Between a robot's elbow joint and its forearm tube we need a hollow bend, 1,000 a year. Origin: the centre of the joint's flange face, with z pointing into the joint.

- Joint flange: Ø116 at z = 0, spigot Ø91.9 × 2, screw heads within Ø84 × 6. M4 bolts on Ø102, every 30° except 0° and 180°, reach 8.2 mm deep. At 180° a 3 mm pin locates the flange. At 0°, on the forearm's side, grease must reach the face from a port outside, closed by an M3 screw.
- Forearm: it leaves along plus x. Its end ring sits at x = 64, centred on z = -53.5, with a Ø76 collar and a spigot Ø46.9 × 2. Eight M4 screws on Ø57, from 22.5°, reach 7 mm deep.
- Four thin wires pass through.

The bend carries up to 150 N m in any direction. It is visible, and gets splashed with coolant.

The bend is wide inside and narrower at both mouths, so no steel core could be drawn out of it. I cast it in A356 in a permanent mould over a sand core, which 1,000 a year can carry. Both faces are then milled, and the skin is painted.

Round sections fan from the Ø116 face to the Ø76 mouth, so the outside flows without a corner. The wall is 4 mm. Even a plain Ø76 ring of that wall sees only 150,000/15,500 = 10 MPa, so the thickness also serves casting and stiffness.

Behind each face the metal is 14 mm deep, enough for the blind M4 threads. The worst screw at the small mouth takes 4 × 150/(8 × 0.057) = 1,320 N. Bores of Ø92 and Ø47 centre the neighbours.

The grease screw's seat is sunk 1.8 mm, because the skin falls away there. The throat beside it stays whole: nothing is fastened there, and a blind hole would cost a drilling and collect coolant.

The part in build123d (millimetres):

```python
"""Elbow adapter."""

import math
from functools import cache
from build123d import *

BEARING_BOND = 0.025
PIN_GRIP = 0.02
RUNNING_PLAY = 0.05
PITCH = {2: 0.4, 3: 0.5, 4: 0.7, 5: 0.8, 6: 1, 8: 1, 12: 1}  # M8 and M12 are the connectors' fine threads
PILOT_HIGH, TUBE_BOSS_HIGH = 2, 3
PORT_BACK, PORT_SPOT_D, PORT_SUNK, PORT_TAP = 4, 6, 1, 5  # grease port behind a coupling face
GUIDE_PIN_D = 3
GUIDE_PIN_DEEP = 6
CARRIER_THICK = 6
PRELOAD_HIGH = 1.5
SHAFT_FLAT = 0.7  # depth of the flats that drive the cam and the clutch plates
STAR_THICK = 2
STAR_GAP = 0.5
FRICTION_THICK = 0.5
SLEEVE_OVER = 1.5
CLUTCH_SHIM = 0.5
CLUTCH_PLATE = 1
CLUTCH_FITTED = 2.5
STAR_OVER = SLEEVE_OVER + CLUTCH_SHIM + CLUTCH_FITTED + CLUTCH_PLATE + FRICTION_THICK  # above the carrier
PIN_STEM_D = 3
POST_HIGH = 12
SHORT_POST = 5
BOARD_THICK, PLATE_THICK = 1.6, 1.5
HEAD_SIZE = (11, 20, 9.5)
HEAD_OVERLAP = 3.5
READER_SIZE = (5, 14, 4.5)


class Module:
    """The sizes of one joint module, and the levels along its axis that follow from them."""

    def __init__(self, **sizes):
        self.r, self.out, self.pilot_r, self.flange_rim = sizes["r"], sizes["out"], sizes["pilot_r"], sizes["flange_rim"]
        self.bolt, self.bolts, self.bolt_r, self.bolt_long = sizes["bolt"], sizes["bolts"], sizes["bolt_r"], sizes["bolt_long"]
        self.seat, self.gear_long, self.ring_wide, self.gear_screw_long = sizes["seat"], sizes["gear_long"], sizes["ring_wide"], sizes["gear_screw_long"]
        self.hub_low, self.seal, self.nose_seal = sizes["hub_low"], sizes["seal"], sizes["nose_seal"]
        self.front, self.rear, self.tube = sizes["front"], sizes["rear"], sizes["tube"]
        self.stack_z, self.sleeve_top = sizes["stack_z"], sizes["sleeve_top"]
        self.pin_r, self.disc_r, self.magnet_r = sizes["pin_r"], sizes["disc_r"], sizes["magnet_r"]
        self.branch_r = self.r - 0.5
        self.flange_back = self.flange_rim - self.out
        self.gear_face = self.seat - self.gear_long
        self.race_face = self.gear_face + self.ring_wide + 0.5
        self.floor = self.seat + 3.5
        self.cam_low = self.gear_face + 1.5
        self.cam_top = self.cam_low + self.ring_wide + 1
        self.nose_seal_z = self.gear_face + 1 - self.nose_seal[2]
        self.seal_z = self.hub_low + 1.2
        self.datum_r = self.seal[0] / 2 + 1.4
        self.front_z = self.seal_z + self.seal[2] + 0.3
        self.hub_top = self.front_z + self.front[2]
        self.rotor_z = self.stack_z - 2
        self.deck = self.sleeve_top + CARRIER_THICK
        self.rear_top = self.deck - 1.5 - PRELOAD_HIGH
        self.star_z = self.deck + STAR_OVER
        self.star_r, self.star_bore = self.pin_r - PIN_STEM_D / 2 - STAR_GAP, self.rear[0] + 0.2
        self.clip_z = self.star_z + STAR_THICK + FRICTION_THICK + CLUTCH_PLATE
        self.shim_z = self.deck + SLEEVE_OVER
        self.flat_z = self.shim_z + CLUTCH_FITTED - CLUTCH_SHIM
        self.end_d = self.rear[0] - RUNNING_PLAY  # bearing and brake sleeve slide over the shaft's end to their seat
        self.end_flat = self.rear[0] / 2 - SHAFT_FLAT
        self.disc_bore = self.rear[0] + 3
        self.journal = self.tube[0] - 0.5  # both ends of the wire tube
        self.plate_bore = self.tube[0] + 3
        self.boss_r = self.tube[0] / 2 + 2.5
        self.bush_bore, self.bush_seat = self.tube[1] - 0.5, self.tube[1] + 1
        self.board_z = self.deck + POST_HIGH
        self.board_top = self.board_z + BOARD_THICK
        self.plate_z = self.board_top + POST_HIGH
        self.plate_top = self.plate_z + PLATE_THICK
        self.boss_end = -self.out - PILOT_HIGH - TUBE_BOSS_HIGH
        self.head_r = self.disc_r - HEAD_OVERLAP + HEAD_SIZE[0] / 2
        self.reader_x = self.magnet_r + 0.5 + READER_SIZE[0] / 2
        self.bolt_tap = self.bolt_long - self.flange_rim + 1
        self.front_seat = self.front[1] + BEARING_BOND  # bonded, since the cam thrusts either way
        self.ring_hole = self.bolt + 0.4
        self.gear_tap = self.race_face + self.gear_screw_long - self.seat + 1.1
        # Of the places round a coupling, the grease port takes the first and the guide pin the one opposite.
        self.bolt_angles = [a for a in spaced(self.bolts + 2) if a % 180]


def spaced(count, start=0):
    return [start + k * 360 / count for k in range(count)]


LARGE = Module(
    name="Large", rated=108, peak=150,
    r=58, out=68, branch=68, end=-60, rim=36.5, blend=10,
    cap_top=63.5, cap_slant=6, cap_taper=2, cap_round=4, cap_bevel=12,
    bolt=4, bolts=10, bolt_r=51, bolt_long=12, washer=(9, 0.8), pilot_r=46, flange_rim=3, twist=12,
    grease_r=29, grease_d=2, grease_wide=3, relief_r=27, lines=1000,
    gear_r=55, gear_long=36, seat=-23, pitch_r=31.75, ring_r=42.5, ring_wide=10, brim=3, short_ring=False,
    gear_screw_r=51, gear_screw_long=35, gear_screws=spaced(12, 15),
    ring_screw_r=38.5, ring_screw_long=16, ring_screws=spaced(12, 15),
    hub_r=22, hub_low=-32, seal=(25, 32, 4), nose_seal=(20, 26, 4), front=(25, 37, 7), rear=(20, 32, 7),
    cam_d=23, tube=(14, 11), clip=(19, 1.2), clutch_d=36, clutch_newtons=315, magnet_r=10,
    stator_r=35, gap_r=25.5, stack=20, stack_z=-13.5, coil=5, rotor_d=40, sleeve_wall=3, sleeve_top=14, coil_groove=None,
    window=(56, 42, -6), carrier_screw_r=40.5, carrier_screws=[60, 120, 240, 300],
    ribs=[60, 90, 120, 240, 270, 300], wall_ribs=[*range(60, 121, 15), *range(240, 301, 15)], boss_draft=0.8,
    board_r=53.5, board_flat=41, notch=(45, -6, 15), lane_x=50,
    bay=(30, 58, 8), reader_bay=(3, 23, 30),  # in the cover plate: x, width, corner; x from, x to, y
    eye=(17.5, 180, 12),  # radius, angle, diameter; set out from the middle to leave the tube bearing's seat whole
    post_r=49.5, posts={45: POST_HIGH, 135: SHORT_POST, 225: SHORT_POST, 315: POST_HIGH},
    star_steel="alloy steel 42CrMo4", pin_r=44, pin_angle=208, disc_r=30, head_angle=180, hub_screw_angle=128,
    wire=2.2, phase_wire=1.8, phase_y=[5.5, 8.5, 11.5], power_pitch=5, motor_pitch=4, power_plug=(10, 7.5, 10), motor_plug=(13, 6, 10),
    plugs={"motor": (39, 21, 0), "branch power": (43, -16, 0), "branch bus": (38, -24, 0), "centre power": (38, 4, 90),
           "centre bus": (38, -6, 90), "wrist feed": (33.5, -14, 90), "reader": (13, 36, 0), "head": (-44, 0, 90)},
)
ELBOW_MOUTH = 64
ELBOW_ROWS = [(0, 6, 116), (15, 6.5, 113), (30, 8, 106), (45, 10.5, 96), (60, 13, 87), (75, 15, 80), (90, 15.5, 76)]
ELBOW_WALL, ELBOW_FLANGE, MOUTH_BORE_R, MOUTH_SCREW_R, MOUTH_SCREWS, MOUTH_TAP = 4, 14, 23.5, 28.5, spaced(8, 22.5), 8.2
ELBOW_PORT_SUNK = 1.8  # the grease screw's seat lies under the cast skin, which falls away toward the throat
DOWN = (Align.CENTER, Align.CENTER, Align.MAX)


def polar(r, angle):
    return (r * math.cos(math.radians(angle)), r * math.sin(math.radians(angle)))


def around(r, angles, z=0):
    """Places on a circle about z, each with its x pointing outward."""
    return [Rot(0, 0, a) * Pos(r, 0, z) for a in angles]


def chamfered(points):
    """A run of (r, z) points; a third number is the chamfer of that corner."""
    run = []
    for k, (r, z, *size) in enumerate(points):
        for other in (points[k - 1], points[(k + 1) % len(points)]) if size else ():
            share = size[0] / math.dist((r, z), other[:2])
            run.append((r + (other[0] - r) * share, z + (other[1] - z) * share))
        if not size:
            run.append((r, z))
    return run


def section(points):
    """The half section of a round piece, for revolving about z."""
    with BuildSketch(Plane.XZ) as sketch:
        with BuildLine():
            Polyline(*chamfered(points), close=True)
        make_face()
    return sketch.sketch


def annulus(bore, outside, low, high):
    return [(bore / 2, low), (outside / 2, low), (outside / 2, high), (bore / 2, high)]


def turned(points):
    with BuildPart() as piece:
        revolve(section(points), Axis.Z)
    return piece.part


def drill(places, d, deep):
    """Holes that run from each place down its z."""
    with Locations(*places):
        Cylinder(d / 2, deep, align=DOWN, mode=Mode.SUBTRACT)


def tap(places, d, deep):
    """Blind threads, with the core hole two pitches deeper."""
    drill(places, d - PITCH[d], deep + 2 * PITCH[d])
    drill(places, d, deep)


def ream(places, d, deep):
    drill(places, round(d - 0.2, 1), deep + 1)
    drill(places, d, deep)


OUTWARD = Rot(0, 90, 0)


def port(m, sunk=PORT_SUNK):
    """The seat of the grease screw, behind a coupling face whose z points out of the piece."""
    return Pos(m.r - sunk, 0, -PORT_BACK) * OUTWARD


def coupling_holes(m, face, sunk=PORT_SUNK):
    """Threads of the coupling bolts, the guide pin's hole, and the grease port with its passage to the face."""
    tap([face * p for p in around(m.bolt_r, m.bolt_angles)], m.bolt, m.bolt_tap)
    ream([face * Pos(-m.bolt_r, 0, 0)], GUIDE_PIN_D - PIN_GRIP, GUIDE_PIN_DEEP)
    drill([face * port(m, sunk) * Pos(0, 0, 6)], PORT_SPOT_D, 6)
    tap([face * port(m, sunk)], 3, PORT_TAP)
    drill([face * Pos(m.bolt_r, 0, 0)], 2, PORT_BACK)


def elbow_plane(angle, gap, d):
    across = Vector(polar(1, angle)[0], 0, polar(1, angle)[1])
    return Plane(Vector(ELBOW_MOUTH, 0, 0) - across * (gap + d / 2), across, across.cross(Vector(0, -1, 0)))


def horn(rows, wall=0):
    with BuildPart() as body:
        for row in rows:
            with BuildSketch(elbow_plane(*row)):
                Circle(row[2] / 2 - wall)
        loft()
    return body.part


MOUTH = elbow_plane(*ELBOW_ROWS[-1]).location  # z along the forearm


@cache
def elbow_room():
    """The hollow of the adapter, which leaves a flange inside each face."""
    room = horn(ELBOW_ROWS, ELBOW_WALL)
    with BuildPart() as body:
        add(room)
        for face, bore, outside in ((Location(), LARGE.pilot_r - 1.5, LARGE.r + 5), (MOUTH, MOUTH_BORE_R - 1.5, 43)):
            add(face * turned(annulus(2 * bore, 2 * outside, -ELBOW_FLANGE, 1)), mode=Mode.SUBTRACT)
    return body.part


outside, room = horn(ELBOW_ROWS), elbow_room()
with BuildPart() as piece:
    add(outside)
    add(room, mode=Mode.SUBTRACT)
    drill([Location()], 2 * LARGE.pilot_r, PILOT_HIGH + 0.5)
    drill([MOUTH], 2 * MOUTH_BORE_R, PILOT_HIGH + 0.5)
    coupling_holes(LARGE, Location(), ELBOW_PORT_SUNK)
    tap([MOUTH * p for p in around(MOUTH_SCREW_R, MOUTH_SCREWS)], 4, MOUTH_TAP)

result = piece.part
```
